- The middle link of a toy finger, used in three fingers of each hand: 600,000 a year.
- Measured from its lower joint axis; the fingertip's axis is 30 further along z, and the palm side is -y.
- Lower neighbour: two ears 11.4 apart inside, 1.8 thick, with holes of 3.4. Behind them, ledges lie 3 below the axis and reach 6.2 back. This part must rest on them at 16 degrees of bend. It closes to 72, when its end face lands on the neighbour's bevel, from (-5.1, 1.7) to (-7.5, -0.8) in y and z about the axis, with the neighbour upright.
- Fingertip: a cross bar 11.1 wide with stubs of 3.15, 14.6 over the ends. It rests at 14 degrees on ledges that this part provides, 3 below the axis and out to 6.2 behind. It closes to 58, when its end face, from (0, 3.8) to (-7.5, 8) about its axis, lands here.
- Strap: 6 x 0.8, in front of the axes. It is threaded through, its 7.5 wide, 1.2 thick eye first.
- Load: 10 N sideways on the fingertip, 59 from the lower axis.
- Joints snap by hand.

This link has a male joint below and a female one above. The lower end is a cross bar with two 3.15 mm stubs, on a neck 8.6 mm wide and 3.8 mm thick. The sideways push makes 590 N mm there, and 590 / 47 mm³ is about 13 MPa, well under PP's yield. A bridge across the back ties the neck to both side walls.

The cross bar also carries a wing whose sole lies flat on the neighbour's ledges at 16 degrees, so the joint can't open further.

Threading the strap decides the inside. The ribs that carry it have their crests 4.5 mm in front of the axes, and the neck's front face is at 1.6 mm. That is 2.9 mm, but the ribs' gussets are only 6.9 mm apart at the crests and hold the 7.5 mm wide eye 0.8 mm above them. The 2.1 mm left lets the 1.2 mm thick eye through.

At the upper end, free ears 1.8 mm thick spread over the fingertip's stubs. Ledges and a bevel set its 14 and 58 degree stops. The back is open, so two mould halves form the channel, and a slide makes the pivot holes.

The part in FreeCAD (millimetres):

```python
"""Middle segment."""

import math
import FreeCAD as App
import Part
from FreeCAD import Vector

DRAFT = 1
PLAY = 0.25
FINGER_WIDE = 15
FINGERS = {"little": (23, 26), "ring": (31, 30), "middle": (36, 30), "index": (31, 30)}  # first and middle segment, axis to axis
REST = (4, 16, 14)  # bend of each joint from straight, where it stands against its opening stop
SHUT = (62, 72, 58)
FINGER_BACK, FINGER_FRONT, FINGER_WALL, FINGER_EDGE = 3.5, 7.5, 1.2, 1.2  # behind and before the axes
EAR_THICK, EAR_R = 1.8, 3  # beyond the palm-side wall, the side walls are thicker and end in ears round the pivots
MIDDLE_PLATE = (9, 7.2)
TIP_PLATE = 8
MIDDLE_HEEL, TIP_HEEL = 5.4, 3.8  # where the side walls begin
BRIDGE_GAP = 0.4  # a bridge across the back ends so far below the palm-side wall
SHUT_OFF = 3  # degrees, at the ends of the palm-side wall
PAST = 7  # further behind or beyond an axis than any side wall reaches
STUB_D, STUB_GRIP, HOLE_D = 3.15, 1.6, 3.4  # the stubs reach so far into the holes
STUB_RAMP, EAR_RAMP, RAMP_ANGLE = 0.7, 1, 35  # the lead-in is shared by stub and ear, and leaves each stub a square shoulder all round
BARREL_D, BARREL_PLAY, NECK_WIDE, NECK_FRONT, NECK_BACK, NECK_R = 3.8, 0.15, 8.6, 1.6, 2.2, 1.2
BARREL_WIDE = FINGER_WIDE - 2 * (EAR_THICK + BARREL_PLAY)
LEDGE_DROP, LEDGE_BACK, LEDGE_HIGH, LEDGE_LONG = 3, 6.2, 1.5, 8  # outer joints: a ledge behind each ear, below the axis, on which a wing of the cross bar lands
WING_TOP = -STUB_D / 2 - 0.1
STRAP_WIDE = 6
YOKE_THICK, YOKE_CREST, YOKE_GUSSET = 2.6, 0.5, 1.2  # a rib across each end of the palm-side wall carries the strap and stiffens the ears; its gussets end so far behind the axes
MIDDLE_BED = -4.5


def tan(degrees):
    return math.tan(math.radians(degrees))


def rounded_polygon(corners):
    """A face through corners (x, y, radius)."""
    points = [Vector(x, y, 0) for x, y, _ in corners]
    bends = []  # start, middle and end of each corner
    for i, (_, _, radius) in enumerate(corners):
        corner = points[i]
        if radius:
            before = (points[i - 1] - corner).normalize()
            after = (points[(i + 1) % len(points)] - corner).normalize()
            angle = before.getAngle(after) / 2
            setback = radius / math.tan(angle)
            inward = (before + after).normalize()
            bends.append((corner + before * setback, corner + inward * (radius / math.sin(angle) - radius), corner + after * setback))
        else:
            bends.append((corner, corner, corner))
    edges = []
    for i, (start, middle, end) in enumerate(bends):
        edges.append(Part.LineSegment(bends[i - 1][2], start).toShape())
        if corners[i][2]:
            edges.append(Part.Arc(start, middle, end).toShape())
    return Part.Face(Part.Wire(edges))


def mirrored(corners):
    """The corners of a right half, followed by those of the left one."""
    return corners + [(-x, *rest) for x, *rest in reversed(corners)]


def across(corners, wide):
    """A side profile through corners (y, z), drawn out across x."""
    points = [Vector(-wide / 2, y, z) for y, z in corners]
    return Part.Face(Part.makePolygon(points + points[:1])).extrude(Vector(wide, 0, 0))


def along(half, z0, z1):
    """A cross-section, given by the corners (x, y, radius) of its right half, drawn out from z0 to z1."""
    plan = rounded_polygon(mirrored(half)).translated(Vector(0, 0, z0))
    return plan.extrude(Vector(0, 0, z1 - z0))


def rod(radius, wide, y=0, z=0):
    """A cylinder across x."""
    return Part.makeCylinder(radius, wide, Vector(-wide / 2, y, z), Vector(1, 0, 0))


def drafted(corners, wide):
    """A side profile drawn out across x, so wide at the parting and with draft to both sides of it."""
    heights, narrow = [z for _, z in corners], wide / 2 - 2 * PAST * tan(DRAFT)
    return across(corners, 2 * wide).common(
        along([(narrow, -2 * PAST, 0), (wide / 2, 0, 0), (narrow, 2 * PAST, 0)], min(heights) - 1, max(heights) + 1))


def turned(point, degrees):
    """A point (y, z) of a side view, turned about the origin the way a finger bends."""
    spot = App.Rotation(Vector(1, 0, 0), degrees).multVec(Vector(0, *point))
    return spot.y, spot.z


def barrel():
    """A pivot's cross bar along x. The front of each stub has a short ramp at its end; the rest is square and carries the load."""
    end = FINGER_WIDE / 2 - EAR_THICK + STUB_GRIP
    ramp = STUB_RAMP / tan(RAMP_ANGLE)
    stubs = rod(STUB_D / 2, 2 * end).common(
        along([(end - 2 * STUB_RAMP, -STUB_D / 2 - ramp, 0), (end, ramp - STUB_D / 2, 0), (end, STUB_D, 0)], -STUB_D, STUB_D))
    return stubs.fuse(rod(BARREL_D / 2, BARREL_WIDE)).removeSplitter()


def pivot_holes(height):
    """The holes through both side walls, on the axis at this height."""
    return rod(HOLE_D / 2, 2 * FINGER_WIDE, 0, height)


def ear_ramps(height):
    """The lead-in for the stubs, inside the back edge of each ear."""
    inner, run = FINGER_WIDE / 2 - EAR_THICK, EAR_RAMP / tan(RAMP_ANGLE)
    return along([(inner - EAR_RAMP, FINGER_BACK - 2 * run, 0), (inner + 2 * EAR_RAMP, FINGER_BACK + run, 0)], height - HOLE_D / 2, height + HOLE_D / 2)


def finger_section(long):
    half = FINGER_WIDE / 2
    return along([(half - FINGER_FRONT * tan(DRAFT), -FINGER_FRONT, FINGER_EDGE), (half, 0, 0), (half - PAST * tan(DRAFT), PAST, 0)], -PAST, long + PAST)


def plate_span(z0, z1, wide):
    """All that lies behind the palm-side wall from z0 to z1; it widens toward the back."""
    lean = (FINGER_FRONT + PAST) * tan(SHUT_OFF)
    return across([(-FINGER_FRONT, z0), (PAST, z0 - lean), (PAST, z1 + lean), (-FINGER_FRONT, z1)], wide)


def channel(z0, z1):
    """The hollow behind the palm-side wall, open at the back."""
    half, floor = FINGER_WIDE / 2 - FINGER_WALL, FINGER_WALL - FINGER_FRONT
    room = along([(half + floor * tan(DRAFT), floor, 0.4), (half + PAST * tan(DRAFT), PAST, 0)], z0 - PAST, z1 + PAST)
    return room.common(plate_span(z0, z1, FINGER_WIDE))


def windows(z0, z1):
    """The openings between the side walls beyond both ends of the palm-side wall."""
    half, front = FINGER_WIDE / 2 - EAR_THICK, FINGER_FRONT + 1
    room = along([(half + front * tan(DRAFT), -front, 0), (half, 0, 0), (half + PAST * tan(DRAFT), PAST, 0)], -2 * PAST, z1 + 4 * PAST)
    return room.cut(plate_span(z0, z1, FINGER_WIDE))


def hollow(z0, z1, bed):
    # The room behind a palm-side wall from z0 to z1. A yoke across each end stiffens the ears; the strap bends over its round crest, between two gussets
    inner, radius = FINGER_WIDE / 2 - EAR_THICK, YOKE_THICK / 2 - 0.1
    throat = [(STRAP_WIDE / 2 + PLAY, bed - YOKE_CREST, 0), (inner, YOKE_GUSSET, 0), (inner + PAST * tan(DRAFT), PAST, 0)]
    room = along(throat, z0 - 1, z1 + 1)
    for z in (z0 + radius, z1 - radius):
        room = room.cut(rod(radius, FINGER_WIDE, bed - radius, z))
    return room.multiFuse([channel(z0 + YOKE_THICK, z1 - YOKE_THICK), windows(z0, z1)]).removeSplitter()


def wing_corners(bend):
    """The wing of a cross bar whose joint rests at this bend: the front and back corner of its sole, which lies on the ledges, then those of its top."""
    sole = [turned((y, -LEDGE_DROP), -bend) for y in (FINGER_BACK + PLAY, LEDGE_BACK)]
    return [*sole, *[(y + (WING_TOP - z) * tan(bend), WING_TOP) for y, z in reversed(sole)]]


def wing(bend):
    """The opening stop of an outer joint."""
    front, back, top, _ = corners = wing_corners(bend)
    stop = across(corners, FINGER_WIDE - 2 * LEDGE_BACK * tan(DRAFT))
    inside = BARREL_WIDE - 0.01  # its parting edges stay just within the ends of the barrel
    root = drafted([(-0.8, -STUB_D / 2), front, back, top, (NECK_BACK, STUB_D / 2), (0, STUB_D / 2)], inside)
    return stop.fuse(root).removeSplitter()


def tongue(heel, end, bend):
    """A segment's cross bar with its wing, its neck, and the bridge from heel to end that ties it to both side walls."""
    half, flare = NECK_WIDE / 2, NECK_R
    neck = rounded_polygon(mirrored([(half, 0, 0), (half, heel + 0.2, flare), (half + flare + 0.1, heel + 0.2, 0), (half + flare + 0.1, end - 0.5, 0)]))
    neck.rotate(Vector(0, 0, 0), Vector(1, 0, 0), 90)
    neck.translate(Vector(0, -NECK_FRONT, 0))
    neck = neck.extrude(Vector(0, NECK_FRONT + NECK_BACK, 0))
    bridge = across([(-NECK_FRONT, heel + 0.9), (0, heel), (FINGER_BACK, heel + 0.1), (FINGER_BACK, end - 0.3), (0, end), (-NECK_FRONT, end - 0.1)], FINGER_WIDE - FINGER_WALL)
    root = barrel().fuse(wing(bend)).removeSplitter()
    return root.fuse(neck).removeSplitter().fuse(bridge).removeSplitter()


def closing_stop(heel, plate, bend):
    """The slope of the side walls' upper end, from the palm side inward: the next segment's side walls, which run from its heel to its plate, meet it at this bend."""
    (y0, z0), (y1, z1) = turned((0, heel), bend), turned((-FINGER_FRONT, plate), bend)
    return [(-FINGER_FRONT, z0 + (z1 - z0) * (-FINGER_FRONT - y0) / (y1 - y0)), (y0, z0)]


def cheeks(foot, head, long):
    """A segment before it is hollowed. foot: its lower end, from the back to the palm side; head: its closing stop, from the upper axis. Ear and ledge follow."""
    ledge = [(FINGER_BACK, -LEDGE_DROP), (LEDGE_BACK, -LEDGE_DROP), (LEDGE_BACK, -LEDGE_DROP - LEDGE_HIGH), (FINGER_BACK, -LEDGE_DROP - LEDGE_LONG)]

    def spot(y, z):
        return Vector(-FINGER_WIDE, y, z)

    def ear(y, angle):
        return spot(y + EAR_R * math.sin(angle), long + EAR_R * math.cos(angle))

    lean = math.acos(head[-1][1] / EAR_R)  # where the closing stop runs into the ear
    front = [ear(0, angle) for angle in (-lean, -lean / 2, 0)]
    back = [ear(FINGER_BACK - EAR_R, angle) for angle in (0, math.pi / 4, math.pi / 2)]
    outline = Part.makePolygon([
        back[2],
        *[spot(y, long + z) for y, z in ledge],
        *[spot(y, z) for y, z in foot],
        *[spot(y, long + z) for y, z in head],
        front[0],
    ])
    edges = outline.Edges + [
        Part.Arc(*front).toShape(),
        Part.LineSegment(front[2], back[0]).toShape(),
        Part.Arc(*back).toShape(),
    ]
    body = Part.Face(Part.Wire(edges)).extrude(Vector(2 * FINGER_WIDE, 0, 0))
    return body.common(finger_section(long))


def middle_plate(long):
    return MIDDLE_PLATE[0], long - MIDDLE_PLATE[1]


long = FINGERS["ring"][1]

plate = middle_plate(long)
segment = cheeks([(FINGER_BACK, MIDDLE_HEEL + 0.1), (0, MIDDLE_HEEL), (-FINGER_FRONT, plate[0])], closing_stop(TIP_HEEL, TIP_PLATE, SHUT[2]), long)
for room in (hollow(*plate, MIDDLE_BED), pivot_holes(long), ear_ramps(long)):
    segment = segment.cut(room)
segment = segment.fuse(tongue(MIDDLE_HEEL, plate[0] - BRIDGE_GAP, REST[1])).removeSplitter()

result = segment
Part.show(result)
```
